Five equal carriers laid end to end make the magnet track of a linear motor, so 2,000 are needed a year; each fills a 216 mm length of an aluminium floor between walls 65 mm apart, in indoor air at 0 to 40 °C. Twelve magnets of 45 x 16 x 6 mm are bonded across its centreline at 18 mm pitch with alternating poles, and the carrier must lead their flux, about 1.2 T at each magnet, from one to the next. M3 threads lie in the floor 27.5 mm either side of the centreline, every 36 mm, starting 9 mm inside one end of that length; the motor's core, 122 mm long, passes 0.8 mm above the magnets' cover and pulls upward with 1,900 N, and a carrier laid the wrong way round would put two like poles side by side.

The carrier is part of the magnetic circuit, so it is mild steel S235. Half of each 16 mm magnet's flux turns to either side: 1.2 × 8 / 6 = 1.6 T in a 6 mm plate. At 4 mm it would be 2.4 T, beyond what the steel can carry.

It is sawn from flat bar 63.5 mm wide, which leaves 0.75 mm to each wall. A length of 215.6 mm leaves 0.4 mm between carriers, so that small errors in length do not push the poles off their pitch.

Twelve 3.4 mm holes stand 3.3 mm clear of the magnets. The rows start 8.8 mm from one end and stop 26.8 mm from the other, so the plate fits its threads one way round only. At least six screws lie under the core, with 1,900 / 6 = 317 N each.

Both faces are ground, because an error in thickness goes straight into the 0.8 mm gap. Nickel plating keeps the steel from rusting.

The model, in FreeCAD:

```python
"""Track plate."""

import FreeCAD as App
import Part
from FreeCAD import Vector

CLEAR = {3: 3.4, 4: 4.5, 5: 5.5, 6: 6.6, 8: 9}
POLE = 18
POLES = 12
TRACK_W, TRACK_T, TRACK_L = 63.5, 6, POLE * POLES - 0.4
MAGNET_YS = [POLE * (i - (POLES - 1) / 2) for i in range(POLES)]
TRACK_PATTERN = [(x, y) for x in (-27.5, 27.5) for y in MAGNET_YS[::2]]  # beside the north poles, so a plate fits one way round


def drill(shape, places, d, depth):
    holes = [Part.makeCylinder(d / 2, depth, p, Vector(0, 0, -1)) for p in places]
    return shape.cut(holes)


def at_height(points, z):
    return [Vector(x, y, z) for x, y in points]


plate = Part.makeBox(TRACK_W, TRACK_L, TRACK_T, Vector(-TRACK_W / 2, -TRACK_L / 2, 0))
plate = drill(plate, at_height(TRACK_PATTERN, TRACK_T), CLEAR[3], TRACK_T)

result = plate
Part.show(result)
```
